An unmanned catamaran has hulls of thin formed plastic, 3.1 mm thick. Between the stem and the first bulkhead the skin would span about 730 mm; this frame halves that bay.

- Hull inside at the frame, measured up from the keel line: 376 mm deep. Half breadth 61 mm at 86 mm up, 74 at 218, 57 at 338.
- The skin strays by a millimetre or two from forming. The joint is gap-filling adhesive, 2.5 mm thick.
- Seam laps, 2.5 mm thick, run along keel (50 mm wide) and deck (60 mm wide). Each has an 8.5 mm hole, 15 mm off centre, to locate the frame. Keep 1 mm off the laps.
- Wave slap of about 5 kPa on the skin.
- Bilge water must run aft past the frame to a sensor.
- Damp, salty air.
- 24 a year.

The frame carries a strip of skin about 360 mm long, so 5 kPa becomes 1.8 N per millimetre of girth. A full wall would carry that too, but nothing here has to be watertight, so a ring is enough.

I laser cut it from 6 mm birch plywood, which is light, stiff on edge and takes adhesive well. The outline follows the hull 2.5 mm inside the skin and 1 mm off the laps, so forming errors only change the glue line. The window is an ellipse of about 81 x 308 mm, which leaves a band some 30 mm wide.

A tenon 6 mm wide at head and foot makes a 6 x 6 square with the sheet's thickness. Its diagonal is 8.5 mm, so a tenon that enters the lap with its whole width just fills the round hole and sets the station without a jig for each frame. The hull's bottom falls 3.4 mm across the foot's tenon: with an end cut level, only the outboard 3 mm or so would enter the lap, and the frame could slip inboard and then fore and aft. So the ends of both tenons slope with the skin, 1.25 mm short of it measured upright, and every corner enters its lap by about 1 mm or more. A 16 mm limber hole at the keel lets water through. The wood needs varnish against the damp.

The part in CadQuery (millimetres):

```python
"""Bow frame, drawn flat: x across, y up from a level 404 below the hull's keel line at this frame, z ahead from its aft face."""

import math
import cadquery as cq

BED = 0.15
BOND, LAP_BOND = 2.5, 1  # all that the shells close over stands so far off the skin and off its laps, in gap-filling adhesive
LINES = [(-2057, 470, 741, 13), (-1880, 433, 762, 45), (-1640, 398, 784, 81), (-1235, 363, 818, 125), (-700, 346, 872, 170), (-265, 343, 893, 185),
         (400, 343, 896, 187), (1000, 351, 870, 170), (1400, 375, 830, 142), (1750, 411, 782, 109), (1937, 440, 742, 88)]
SECTION = [(0.3, 0.992), (0.55, 0.968), (0.76, 0.9), (0.92, 0.77), (1, 0.58), (0.96, 0.4), (0.82, 0.23), (0.58, 0.095), (0.3, 0.025)]  # shares of half breadth and depth
STEM, STERN = (16, 30), (45, 45)  # depth of the rounding in plan, radius of the corners in profile
END_STATIONS, MID_STATIONS, GIRTH_POINTS = (*((0.5 + 0.28 * k) ** 2 for k in range(24)), 58, 70, 85, 104, 126, 155, 190, 240), 36, 24
LAP_T, LAP_SPLIT = 2.5, 600
KEEL_LAP, DECK_LAP = 50, 60  # width
PLY = 6
FRAME_FIT = 0.5
TENON_X = -15
FRAME_Y, FRAME_WIDTH = -1690, 34  # forward face, width
LIMBER_D = 16  # lets bilge water through a frame


def line_slopes():
    rates = [[(v - u) / (b[0] - a[0]) for u, v in zip(a[1:], b[1:])] for a, b in zip(LINES, LINES[1:])]
    return [rates[0], *([2 * p * q / (p + q) if p * q > 0 else 0 for p, q in zip(a, b)] for a, b in zip(rates, rates[1:])), rates[-1]]


LINE_SLOPES = line_slopes()


def faired(y):
    """Keel, deck and half breadth at a station, on curves through the lines that never overshoot them."""
    k = min(max(sum(r[0] <= y for r in LINES) - 1, 0), len(LINES) - 2)
    h = LINES[k + 1][0] - LINES[k][0]
    t = (y - LINES[k][0]) / h
    return [(1 + 2 * t) * (1 - t) ** 2 * a + t * (1 - t) ** 2 * h * p + t * t * (3 - 2 * t) * b + t * t * (t - 1) * h * q for a, b, p, q in zip(LINES[k][1:], LINES[k + 1][1:], *LINE_SLOPES[k:k + 2])]


def unit_section():
    points = [(0, 1), *SECTION, (0, 0), *[(-u, v) for u, v in reversed(SECTION)]]
    return cq.Edge.makeSpline([cq.Vector(u, v) for u, v in points * 3], parameters=[k / len(points) - 1 for k in range(3 * len(points))])


UNIT_SECTION = unit_section()


def skin_point(y, girth):
    """A point of the skin's inside. girth: 0 at the crown, 0.25 on the right side, 0.5 at the keel."""
    (keel, deck, half), p = faired(y), UNIT_SECTION.positionAt(girth % 1, mode="parameter")
    for end, (depth, corner) in ((LINES[0][0], STEM), (LINES[-1][0], STERN)):
        full = lambda reach: math.sqrt(1 - max(1 - abs(y - end) / reach, 0) ** 2)
        keel, deck, half = keel + corner * (1 - full(corner)), deck - corner * (1 - full(corner)), half * full(depth)
    return cq.Vector(half * p.x, y, keel + (deck - keel) * p.y)


def skin_normal(y, girth):
    return (skin_point(y, girth + 1e-4) - skin_point(y, girth - 1e-4)).cross(skin_point(y + 1e-2, girth) - skin_point(y - 1e-2, girth)).normalized()


def on_hull(y, girth, out):
    return skin_point(y, girth) + skin_normal(y, girth) * out


def girth_at(y, x, bottom=False):
    """The girth at which the deck or the bottom is x off the centre."""
    low, high = (0.74, 0.26) if bottom else (-0.24, 0.24)
    for _ in range(20):
        middle = (low + high) / 2
        low, high = (middle, high) if skin_point(y, middle).x < x else (low, middle)
    return low


def hull_faces(out):
    """The right side of the hull and its two narrow end faces, so far outside the skin's inside."""
    bow, stern = LINES[0][0], LINES[-1][0]
    first, last = bow + END_STATIONS[-1], stern - END_STATIONS[-1]
    stations = [*(bow + d for d in END_STATIONS), *(first + (last - first) * k / MID_STATIONS for k in range(1, MID_STATIONS)), *(stern - d for d in reversed(END_STATIONS))]
    net = [[on_hull(y, k / GIRTH_POINTS / 2, out) for k in range(GIRTH_POINTS + 1)] for y in stations]
    for k, way in ((0, -1), (-1, 1)):
        net[k] = [cq.Vector(p.x, stations[k] + way * out, p.z) for p in net[k]]
    side = cq.Face.makeSplineApprox(net, tol=0.1, minDeg=3)
    ends = sorted(side.Edges(), key=lambda e: e.Length())[:2]
    stems = [cq.Edge.makeLine(e.startPoint(), e.endPoint()) for e in ends]
    return [side, *(cq.Face.makeFromWires(cq.Wire.assembleEdges(pair)) for pair in zip(ends, stems))]


def hull_body(out):
    faces = hull_faces(out)
    return cq.Solid.makeSolid(cq.Shell.makeShell([*faces, *(f.mirror("YZ") for f in faces)]))


def hull_plate(y, out):
    """The hull's section at a station, drawn flat and as thick as the frame."""
    station = cq.Plane.named("XZ", origin=(0, y, 0))
    cutter = cq.Face.makePlane(3000, 3000, station.origin, station.zDir)
    face = station.toLocalCoords(hull_body(out).intersect(cutter).Faces()[0])
    return cq.Workplane(obj=cq.Solid.extrudeLinear(face, cq.Vector(0, 0, PLY)))


def bulkhead(y):
    """Drawn flat: x across, y up; it keeps its gap to the hull and the laps just inside its narrower face."""
    at, sides = y + FRAME_FIT, (TENON_X - PLY / 2, TENON_X + PLY / 2)
    foot, head = ([(x, skin_point(at, girth_at(at, x, bottom=bottom)).z + gap) for x in sides] for bottom, gap in ((True, LAP_T / 2), (False, -LAP_T / 2)))
    plate = hull_plate(at, -BOND)
    inside_laps = hull_plate(at, -BED - LAP_T - LAP_BOND)
    for width, middle in ((KEEL_LAP, LAP_SPLIT / 2), (DECK_LAP, LAP_SPLIT * 3 / 2)):
        band = cq.Workplane("XY").center(0, middle).rect(width + 2 * LAP_BOND, LAP_SPLIT).extrude(PLY)
        plate = plate.cut(band.cut(inside_laps, clean=False), clean=False)
    # the tenons: their ends slope with the skin, so that their whole width enters the laps
    tenons = cq.Workplane("XY").polyline([*foot, *reversed(head)]).close().extrude(PLY)
    return plate.union(tenons)


def make_ring_frame(y, width):
    keel, deck, half = faired(y)
    opening = cq.Workplane("XY").center(0, (keel + deck) / 2).ellipse(half - width, (deck - keel) / 2 - width).extrude(PLY)
    limber = cq.Workplane("XY").center(0, keel + LAP_T).circle(LIMBER_D / 2).extrude(PLY)
    return bulkhead(y).cut(opening, clean=False).cut(limber, clean=False)


result = make_ring_frame(FRAME_Y, FRAME_WIDTH)
```
